Please design the worm that sits on the shaft of a small toy motor and gives the first 20:1 of its gear train.

Measure from the motor's front face. The knurled shaft is 1.5 mm in diameter and ends at 9.3 mm. A bulkhead fills the space up to 1.2 mm. The worm wheel is acetal, with 20 teeth of module 0.5. Its axis crosses at 7.1 mm, 7.5 mm to the side of the shaft. The thread is right-hand.

The motor runs at 11,000 rpm in both directions and stalls at 2.3 mN m, which puts about 4 N of thrust on the worm. The train is greased and closed. Each robot has three such motors, so 180,000 worms a year.

20:1 on 20 teeth means a single start. The centre distance of 7.5 mm less the wheel's pitch radius of 5 leaves a pitch diameter of 5 mm, with a lead angle of 5.7°.

The thread slides at π x 5 mm x 183 rev/s = 2.9 m/s. I mould it in nylon, which runs well against the acetal wheel and stretches over the knurl. The bore is 1.43 mm, 0.07 under the shaft, and below the thread's root there is still 1.2 mm of wall.

Contact lies within about 1.4 mm either side of the wheel's axis. The worm is 7 mm long, from 2.3 to 9.3 mm, so it covers that zone and uses the rest as grip on the shaft. It has no flange or hub. The mould parts through the axis, and a pin forms the bore.

The model, in build123d:

```python
"""Motor worm."""

from math import pi, radians, tan
from build123d import *

PRESSURE_ANGLE = 20
FINE_MODULE = 0.5
MOTOR_WORM_D, MOTOR_WORM_L, MOTOR_WORM_BORE = 5, 7, 1.43  # pitch diameter, length, and bore for the knurled shaft
CUT = Mode.SUBTRACT


def worm_groove(module, pitch_d, backlash):
    """One turn of a right-hand worm's groove, whose middle passes through +x at z = 0."""
    lead, slope = pi * module, tan(radians(PRESSURE_ANGLE))
    half = lambda depth: lead / 4 + backlash / 2 + depth * slope
    corners = [(-pitch_d / 2 - depth, 0, -lead / 2 + way * half(depth)) for depth, way in ((-1.25 * module, -1), (1.2 * module, -1), (1.2 * module, 1), (-1.25 * module, 1))]
    path = Edge.make_helix(lead, lead, pitch_d / 2, center=(0, 0, -lead / 2)).rotate(Axis.Z, 180)
    return Solid.sweep(Face(Wire.make_polygon(corners)), Wire([path]), is_frenet=True)


def cut_worm(module, pitch_d, length, backlash):
    """A single-start worm along z, centred on the origin."""
    lead, groove = pi * module, worm_groove(module, pitch_d, backlash)
    turns = int(length / 2 / lead + 1.5)
    worm = Solid.make_cylinder(pitch_d / 2 + module, 2 * (turns + 2) * lead, Plane.XY.offset(-(turns + 2) * lead)).rotate(Axis.Z, 90)
    for k in range(-turns, turns + 1):
        worm = worm.cut(groove.moved(Pos(0, 0, k * lead)))
    return worm.intersect(Solid.make_box(2 * pitch_d, 2 * pitch_d, length, Plane((-pitch_d, -pitch_d, -length / 2)))).solid()


with BuildPart() as part:
    add(cut_worm(FINE_MODULE, MOTOR_WORM_D, MOTOR_WORM_L, 0.05))
    Cylinder(MOTOR_WORM_BORE / 2, MOTOR_WORM_L, mode=CUT)

result = part.part
```
